Inside a prosthetic hand, one frame joins the wrist to the knuckles. Coordinates are from the wrist's origin: x to the thumb, y to the back, z to the fingers. A base plate ends at z = 8, with M3 screws at x = ±13, y = -1.5 and 11. The knuckle block rests at z = 80 on M2.5 screws at (17.5, 9.5), (-2.5, 9.5) and (-22.5, 7). Four finger drives stand in front; the backs of their feet, at (26, 9.3, 37.5), (7.5, 12.3, 39.5), (-9.5, 10.3, 38.6) and (-27, 5.3, 33.9), need support against a push on the palm. A circuit board lies behind at y = 17.5, on M2 screws at x = ±16.5, z = 32 and 46, and at (16.5, 20). Plugs on its front, for the leads of thumb, reed switch and wrist, need an opening round (8, 27), (0, 27) and (4.5, 22). The thumb's lead runs along y at x = -11.5, z = 18, and is tied down there. Cover clips grip edges 40 mm apart at z = 19 to 27, catching at y = 9.4. Toward the knuckle block the cover's inside slopes down, to about y = 13 at x = -25, z = 80. The knuckles take 500 N toward the wrist at y = 5. 150 a year.

The drives leave only a thin space behind them, so the frame is a plate 2.5 mm thick at y = 14. Its edges carry spars 5 mm wide that deepen it to 7.1 mm where there is room. Beside the lower window, 500 N acting 8 mm in front of the section's centre gives about 50 MPa, a tenth of what 7075-T6 bears. The windows save mass, and the lower one also makes way for the plugs on the board's front.

Feet 6 mm wide run from y = -5 back to the plate and hold both rows of M3 screws. Three posts, 5 mm wide, rise to the block.

The drives' feet lie at four different depths. An M2.5 set screw behind each one is run up to it and locked, which needs no close tolerance; two ears reach out to the outer drives. Bosses 1 mm high hold the board off the plate. All of it mills from the palm side and the back, with the ends tapped, and a cable tie's hole drilled through one foot, in a jig.

CAD program (build123d, mm):

```python
"""Chassis."""

import math
from build123d import *

FINGERS = {
    "index": (28.5, 2, 96, 2.5, -5, 36, 50, 8),
    "middle": (7.5, 5, 98, 0, 0, 44, 50, 8),
    "ring": (-14, 3, 97, -4.5, 4, 40, 44, 8),
    "little": (-34, -2, 92, -7, 8, 36, 39, 8),
}
MOTOR_Y = 1
HOUSING_END = -60
FOOT_T = 2.5
FOOT_R = 6.3
BLOCK_SCREWS = [(17.5, 9.5), (-2.5, 9.5), (-22.5, 7)]
BLOCK_SEAT_Z = 80
BASE_Z = 3
BASE_T = 5
CHASSIS_Y, CHASSIS_T, CHASSIS_W, CHASSIS_TOP, POST_W, POST_FROM = 14, 2.5, 40, 65, 5, 56
FOOT_X, FOOT_W, FOOT_H, FOOT_FRONT, FOOT_SCREW_Y = 13, 6, 9, -5, (-1.5, 11)
POST_FRONT, POST_BACK, WINDOW_R, BOARD_BOSS, BOARD_THREAD, FOOT_THREAD, BLOCK_THREAD = 3, 3.5, 3.2, 5, 4, 6, 6.5
SPAR_W, SPAR_FRONT, SPAR_TOP = 5, 9.4, 61
TIE_HOLE, TIE_HOLE_D = (4.75, 13.4), 3.2
CHASSIS_WINDOWS = [(0, 24.2, 27, 14), (-1.2, 43, 11.4, 16), (0, 47, 24, 8)]  # x, z, width, height
STAY_D, STAY_EAR_W = 2.5, 6.4
BOARD_AT = (0, 17.5, 37)
BOARD_HOLES = [(-16.5, -5), (16.5, -5), (-16.5, 9), (16.5, 9), (-16.5, -17)]
CUT = Mode.SUBTRACT
BASE_TOP = BASE_Z + BASE_T
FOOT_SCREWS = [(side * FOOT_X, y) for side in (-1, 1) for y in FOOT_SCREW_Y]


def heading(a, b):
    return math.degrees(math.atan2(b[1] - a[1], b[0] - a[0]))


def station(name):
    x, y, z, fan, roll = FINGERS[name][:5]
    return Pos(x, y, z) * Rot(0, fan, 0) * Rot(0, 0, roll)


STAYS = [(station(name) * Pos(0, MOTOR_Y, HOUSING_END + FOOT_T / 2 + 0.2)).position + Vector(0, FOOT_R, 0) for name in FINGERS]  # the back of each drive's foot


def between(x0, x1, y0, y1, z0, z1):
    return Solid.make_box(x1 - x0, y1 - y0, z1 - z0, Plane((x0, y0, z0)))


def peg(d, start, way, length):
    return Solid.make_cylinder(d / 2, length, Plane(start, z_dir=way))


def turned_solid(profile):
    """Diameters and heights, turned about z."""
    return Solid.revolve(Face(Wire.make_polygon([(d / 2, 0, z) for d, z in profile])), 360, Axis.Z)


def tapped(d, pitch, depth):
    """A blind tapped hole down from z = 0: the thread at its major diameter, then the drill's run-out and point."""
    core, end = d - pitch, -depth - 2 * pitch
    return turned_solid([(0, 0), (d, 0), (d, -depth), (core, -depth), (core, end), (0, end - 0.3 * core)])


def strap(points, width):
    """A face of even width along points, round at its ends and knees."""
    with BuildSketch(mode=Mode.PRIVATE) as sketch:
        for a, b in zip(points, points[1:]):
            with Locations(((a[0] + b[0]) / 2, (a[1] + b[1]) / 2)):
                SlotCenterToCenter(math.dist(a, b), width, rotation=heading(a, b))
    return sketch.sketch


def eared(outline, stay):
    """An outline of the chassis with an ear that reaches behind an outer drive's foot."""
    edge = math.copysign(CHASSIS_W / 2, stay.X)
    with BuildSketch(mode=Mode.PRIVATE) as sketch:
        add(outline)
        add(strap([(edge, stay.Z), (stay.X, stay.Z)], STAY_EAR_W))
        fillet(sketch.vertices().sort_by_distance((edge, stay.Z))[:2], WINDOW_R)
    return sketch.sketch


def chassis_outline():
    """The back plate of the chassis with its three posts, in x and z."""
    half, foot, left, right = CHASSIS_W / 2, FOOT_X + FOOT_W / 2, BLOCK_SCREWS[2][0] - POST_W / 2, BLOCK_SCREWS[0][0] + POST_W / 2
    with BuildSketch(mode=Mode.PRIVATE) as sketch:
        Polygon((-foot, BASE_TOP), (foot, BASE_TOP), (half, BASE_TOP + FOOT_H), (right, CHASSIS_TOP), (left, CHASSIS_TOP), (left, POST_FROM), (-half, 48), (-half, BASE_TOP + FOOT_H), align=None)
        with Locations([(x, CHASSIS_TOP) for x, _ in BLOCK_SCREWS]):
            Rectangle(POST_W, BLOCK_SEAT_Z - CHASSIS_TOP, align=(Align.CENTER, Align.MIN))
        fillet([v for v in sketch.vertices() if abs(v.Y - CHASSIS_TOP) < 0.01 and left + 1 < v.X < right - 1], 3.5)
    return eared(eared(sketch.sketch, STAYS[0]), STAYS[3])


def chassis_windows():
    with BuildSketch(mode=Mode.PRIVATE) as sketch:
        for x, z, width, height in CHASSIS_WINDOWS:
            with Locations((x, z)):
                RectangleRounded(width, height, WINDOW_R)
    return sketch.sketch


def spar_outline():
    """Feet, posts, and the two spars that carry the hand's bending from one to the other."""
    half, toe, heel, instep = CHASSIS_W / 2, FOOT_X - FOOT_W / 2, FOOT_X + FOOT_W / 2, BASE_TOP + FOOT_H
    with BuildSketch(mode=Mode.PRIVATE) as sketch:
        Polygon((toe, BASE_TOP), (heel, BASE_TOP), (half, instep), (half, SPAR_TOP), (half - SPAR_W, SPAR_TOP), (half - SPAR_W, instep), (toe, instep), align=None)
        mirror(about=Plane.YZ)
        with Locations([(x, POST_FROM) for x, _ in BLOCK_SCREWS]):
            Rectangle(POST_W, BLOCK_SEAT_Z - POST_FROM, align=(Align.CENTER, Align.MIN))
        corners = [(half - SPAR_W, instep), (SPAR_W - half, instep), (-half, POST_FROM), (-half, SPAR_TOP)]
        fillet([sketch.vertices().sort_by_distance(corner)[0] for corner in corners], WINDOW_R)
    return eared(sketch.sketch, STAYS[3])


back = CHASSIS_Y + CHASSIS_T
with BuildPart() as chassis:
    with BuildSketch(Plane.XZ.offset(-back)):
        add(chassis_outline())
        add(chassis_windows(), mode=CUT)
    extrude(amount=CHASSIS_T)
    extrude(Plane.XZ.offset(-CHASSIS_Y) * spar_outline(), CHASSIS_Y - SPAR_FRONT, dir=(0, -1, 0))
    for side in (-1, 1):
        add(between(side * FOOT_X - FOOT_W / 2, side * FOOT_X + FOOT_W / 2, FOOT_FRONT, CHASSIS_Y, BASE_TOP, BASE_TOP + FOOT_H))
    for x, y in BLOCK_SCREWS:
        add(between(x - POST_W / 2, x + POST_W / 2, y - POST_FRONT, CHASSIS_Y, POST_FROM, BLOCK_SEAT_Z))
    # The posts' backs are cut down under the cover
    add(between(-40, 40, CHASSIS_Y - 1, 20, CHASSIS_TOP + POST_BACK, 90), mode=CUT)
    add(peg(TIE_HOLE_D, (0, *TIE_HOLE), (-1, 0, 0), 20), mode=CUT)  # for the tie of the thumb's lead
    # A set screw is run up to the foot of each drive and locked, so that a push on the palm goes straight into the chassis
    for stay in STAYS:
        add(peg(STAY_D, stay, (0, 1, 0), back), mode=CUT)
    for x, z in BOARD_HOLES:
        add(peg(BOARD_BOSS, (-x, back, BOARD_AT[2] + z), (0, 1, 0), BOARD_AT[1] - back))
        add(tapped(2, 0.4, BOARD_THREAD).moved(Pos(-x, BOARD_AT[1], BOARD_AT[2] + z) * Rot(-90, 0, 0)), mode=CUT)
    with Locations([Pos(x, y, BASE_TOP) * Rot(180, 0, 0) for x, y in FOOT_SCREWS]):
        add(tapped(3, 0.5, FOOT_THREAD), mode=CUT)
    with Locations([(x, y, BLOCK_SEAT_Z) for x, y in BLOCK_SCREWS]):
        add(tapped(2.5, 0.45, BLOCK_THREAD), mode=CUT)

result = chassis.part
```
